This shaft carries a stepper's rotor at 600 rpm, with a gear pressed on its front end and a brake hub at its rear. Counted from the front tip, the gear's keyed bore covers 0 to 18.5 mm (7.968 mm across, key 2 x 2 x 8 centred at 14.3), 8 mm bearings sit at 25 to 32 and 87.5 to 94.5 mm, and the toothed cores with two axially magnetised ring magnets fill 35.5 to 84.5 mm. The cores have a 10 mm bore with a nib 2.5 mm wide that reaches in to 4.25 mm from the axis and sets their angle. The brake hub, with an 8 mm bore and a 2 x 2 x 14 key centred at 107, ends at 116 mm under a 4 mm M8 x 1 nut. The rotor's teeth are ground on this shaft to leave a 0.08 mm air gap; the front end sees up to 6.75 N m, and 3,000 shafts are needed yearly.

A magnetic shaft would short-circuit the ring magnets it passes through, so this one is stainless 303, which also turns well. It is 122 mm long, turned from bar, with a 60° centre in each end; the journals, and later the rotor's teeth, are ground on the same centres.

A knurl of 10.04 mm grips the cores. They are pressed up to a 12 mm collar, whose other side stops the rear bearing. The nibs' groove has its floor 4.15 mm from the axis, above the 8.006 mm journals, so it leaves the front bearing's seat whole.

Outside the journals the ends are 7.98 mm, so bearings and hub slide over them. At the gear's keyway a circle of only 6.8 mm remains: 16 × 6,750 / (π × 6.8³) = 109 MPa in a bump.

The model, in build123d:

```python
"""Motor shaft."""

from math import radians, tan
from build123d import *

FLANGE_T = 9.5
BARREL_L = 38.5
ADAPTER_T = 5.5
FRONT_CAP_L = 12
SHEET, STATOR_SHEETS = 0.5, 108
STACK_L = SHEET * STATOR_SHEETS
X_BARREL = FLANGE_T
X_ADAPTER = X_BARREL + BARREL_L
X_MOTOR = X_ADAPTER + ADAPTER_T
X_STACK = X_MOTOR + FRONT_CAP_L
X_REAR_CAP = X_STACK + STACK_L
LEAD_IN = 0.4
MOTOR_TIGHT = 0.006
KEY_GRIP = 0.02  # keyways are narrower than the key in the shafts (P9), and wider by as much in the hubs
NEMA_SHAFT_L = 21
CORE_SHEETS, CORE_BORE, KNURL_GRIP = 22, 10, 0.04
CORE_L = SHEET * CORE_SHEETS
NIB_W = 2.5
NIB_FLOOR = 4.15
DISC_T = 2.5
ROTOR_L = 4 * CORE_L + 2 * DISC_T
X_ROTOR = X_STACK + (STACK_L - ROTOR_L) / 2
SHAFT_D, SHAFT_SLIP, CENTRE_D, SHAFT_L = 8, 0.02, 2.4, 122
ROTOR_COLLAR_D = 12  # stops the cores on one side and the rear bearing on the other
X_SHAFT = X_MOTOR - NEMA_SHAFT_L
MOTOR_BEARING_W = 7
X_FRONT_BEARING, X_REAR_BEARING = X_STACK - 8, X_REAR_CAP + 0.5
SMALL_KEY = 2
SUN_KEY_L = 8
HUB_KEY_L = 14
SMALL_KEY_SINK = 1.2
X_SUN_KEY, X_HUB_KEY = 46.8, 139.5
NUT_THREAD_D = 7.95
NUT_RELIEF_D = 6.5
NUT_RELIEF_L = 2
X_NUT_RELIEF = 147


def outline(outside, inside):
    """The outside and the inside of a turned piece as (radius, z) points, with their chamfers cut."""
    ring = [Vector(p[0] / 2, p[1]) for p in outside + inside[::-1]]
    corners = []
    for k, p in enumerate(outside + inside[::-1]):
        near = (ring[k - 1], ring[(k + 1) % len(ring)]) if len(p) > 2 else ()
        cut = [ring[k] + (q - ring[k]).normalized() * p[2] for q in near] or [ring[k]]
        corners.append([(v.X, v.Y) for v in cut])
    return sum(corners[:len(outside)], []), sum(corners[len(outside):], [])[::-1]


def half_section(turned):
    outside, inside = turned
    with BuildSketch(Plane.XZ) as section:
        Polygon(*outside, *inside[::-1], align=None)
    return section.sketch


FRONT_SHOULDER, REAR_SHOULDER = X_FRONT_BEARING + MOTOR_BEARING_W - X_SHAFT, X_REAR_BEARING - X_SHAFT
JOURNAL_L = MOTOR_BEARING_W + 0.5
ROTOR_COLLAR_Z, NUT_RELIEF_Z = X_ROTOR + ROTOR_L - X_SHAFT, X_NUT_RELIEF - X_SHAFT
NIB_GROOVE_FROM, NIB_GROOVE_TO = FRONT_SHOULDER - NIB_W, ROTOR_COLLAR_Z + NIB_W / 2
SHAFT_TURNED = outline(
    [(SHAFT_D - SHAFT_SLIP, 0, LEAD_IN), (SHAFT_D - SHAFT_SLIP, FRONT_SHOULDER - JOURNAL_L - 0.5), (SHAFT_D + MOTOR_TIGHT, FRONT_SHOULDER - JOURNAL_L),
     (SHAFT_D + MOTOR_TIGHT, FRONT_SHOULDER), (CORE_BORE + KNURL_GRIP, FRONT_SHOULDER, 0.3), (CORE_BORE + KNURL_GRIP, ROTOR_COLLAR_Z),
     (ROTOR_COLLAR_D, ROTOR_COLLAR_Z), (ROTOR_COLLAR_D, REAR_SHOULDER, 0.3), (SHAFT_D + MOTOR_TIGHT, REAR_SHOULDER), (SHAFT_D + MOTOR_TIGHT, REAR_SHOULDER + JOURNAL_L),
     (SHAFT_D - SHAFT_SLIP, REAR_SHOULDER + JOURNAL_L + 0.5), (SHAFT_D - SHAFT_SLIP, NUT_RELIEF_Z), (NUT_RELIEF_D, NUT_RELIEF_Z),
     (NUT_RELIEF_D, NUT_RELIEF_Z + NUT_RELIEF_L), (NUT_THREAD_D, NUT_RELIEF_Z + NUT_RELIEF_L), (NUT_THREAD_D, SHAFT_L, 0.7)],
    [(CENTRE_D, 0), (0, CENTRE_D / 2 / tan(radians(30))), (0, SHAFT_L - CENTRE_D / 2 / tan(radians(30))), (CENTRE_D, SHAFT_L)])
SHAFT_KEYWAYS = [(X_SUN_KEY - X_SHAFT, SUN_KEY_L), (X_HUB_KEY - X_SHAFT, HUB_KEY_L)]

with BuildPart() as shaft:
    revolve(half_section(SHAFT_TURNED), Axis.Z)
    with BuildSketch(Plane.YZ.offset(SHAFT_D / 2 - SMALL_KEY_SINK)):
        for middle, length in SHAFT_KEYWAYS:
            with Locations((0, middle)):
                SlotOverall(length, SMALL_KEY - KEY_GRIP, rotation=90)
    extrude(amount=SMALL_KEY, mode=Mode.SUBTRACT)
    with BuildSketch(Plane.YZ.offset(NIB_FLOOR)):
        with Locations((0, (NIB_GROOVE_FROM + NIB_GROOVE_TO) / 2)):
            SlotOverall(NIB_GROOVE_TO - NIB_GROOVE_FROM, NIB_W + KEY_GRIP, rotation=90)
    extrude(amount=ROTOR_COLLAR_D / 2, mode=Mode.SUBTRACT)

result = shaft.part
```
